An open bay on our soldering machine needs its outer left wall, which holds up one end of a hollow beam. Measure x to the right from the wall's outer face, y forwards from the base's rear edge, and z up from the base.

The beam is a 1.5 mm sheet trough, welded end-on to the wall's inner face. It spans y 0 to 149 and z 167 to 262.5. A lid lies over the trough and the wall's top edge at z 262.5. Beam and contents weigh 2 kg, and half of that comes to you.

From below, M4 screws come through the base at x 11, y 54 and 96. Two 4 mm dowels stand 3.5 mm proud at x 11, y 12 and 75. An air valve stands on the base from x 12 inwards, between y 115 and 139, and must stay clear. The piece is painted with the beam. Yearly need: 200.

The load is only about 10 N, so stiffness in handling and a square foot matter more than strength. A 1.5 mm DC01 sheet, 149 mm deep and 262.5 mm high, matches the trough it is welded to.

The foot is an 18 mm flange folded inwards. At full length it would run under the valve, which starts 12 mm from the outer face. It therefore stops at y 108, 7 mm behind the valve. In front of it the wall runs straight down to the base, and a 2 mm relief slot separates the flat edge from the bend.

Two self-clinching M4 nuts in the flange take the screws from below. The dowel holes are 4.3 mm, for easy seating after coating. Two 2.5 mm holes go through the wall. Laser cutting and one fold make the piece; it is powder coated after welding.

The model, in FreeCAD:

```python
"""Bay wall, drawn in the machine's frame: x from the machine's middle, y backwards from the base's front edge, z up from the floor.
A point that the brief calls (x, y, z) lies here at (x - 194, 400 - y, z + 27)."""

import math
import FreeCAD as App
import Part
from FreeCAD import Vector

X, Z = Vector(1, 0, 0), Vector(0, 0, 1)
CLINCH = {3: (4.2, 6.3, 1.5), 4: (5.4, 7.9, 2.0)}  # self-clinching nut: shank, body, height

BASE_D = 400
BASE_T = 15
FOOT_H = 12
DECK = FOOT_H + BASE_T
SHEET = 1.5
BEND = 2 * SHEET  # outside radius
RELIEF = 2
FLANGE = 18
CAB_X, CAB_TOP = 194, 291
BEAM_FRONT = 251
NUT_IN = 11  # a flange's nuts from the outside of its wall
LID_Z = CAB_TOP - SHEET
WALL_FLANGE_Y = 292
WALL_NUTS = [(NUT_IN - CAB_X, y) for y in (304, 346)]
WALL_PINS = [(NUT_IN - CAB_X, y) for y in (325, 388)]
DOWEL_D = 4
PIN_PLAY = 0.3
WALL_HOLES, WALL_HOLE_D = [(332, 86), (289, 71)], 2.5
BRIDGE_T = 3


def folded(x, y, z, end, t=SHEET):
    """The section at y of a sheet that comes down at x, bends to an inside radius of one thickness and runs along z to the end."""
    middle = Vector(x + 2 * t, y, z + 2 * t)
    diagonal = Vector(-math.sqrt(0.5), 0, -math.sqrt(0.5))
    a, b = middle - X * (2 * t), middle - Z * (2 * t)
    c, d = Vector(end, y, z), Vector(end, y, z + t)
    e, f = middle - Z * t, middle - X * t
    return Part.Face(Part.Wire([
        Part.Arc(a, middle + diagonal * (2 * t), b).toShape(),
        Part.LineSegment(b, c).toShape(),
        Part.LineSegment(c, d).toShape(),
        Part.LineSegment(d, e).toShape(),
        Part.Arc(e, middle + diagonal * t, f).toShape(),
        Part.LineSegment(f, a).toShape(),
    ]))


def pierce(shape, d, axis, *places):
    """Round holes through a sheet, along the axis at each place."""
    height = 2.2 * BRIDGE_T
    return shape.cut([Part.makeCylinder(d / 2, height, p - axis * (height / 2), axis) for p in places])


low, notch = DECK + BEND, WALL_FLANGE_Y - RELIEF
corners = [(BEAM_FRONT, DECK), (notch, DECK), (notch, low + 1.5), (WALL_FLANGE_Y, low + 1.5), (WALL_FLANGE_Y, low), (BASE_D, low), (BASE_D, LID_Z), (BEAM_FRONT, LID_Z)]
sheet = Part.Face(Part.makePolygon([Vector(-CAB_X, y, z) for y, z in corners + corners[:1]])).extrude(X * SHEET)
flange = folded(-CAB_X, WALL_FLANGE_Y, DECK, FLANGE - CAB_X).extrude(Vector(0, BASE_D - WALL_FLANGE_Y, 0))
wall = sheet.fuse(flange).removeSplitter()
wall = pierce(wall, CLINCH[4][0], Z, *[Vector(*p, DECK) for p in WALL_NUTS])
wall = pierce(wall, DOWEL_D + PIN_PLAY, Z, *[Vector(*p, DECK) for p in WALL_PINS])
wall = pierce(wall, WALL_HOLE_D, X, *[Vector(-CAB_X, *p) for p in WALL_HOLES])

result = wall
Part.show(result)
```
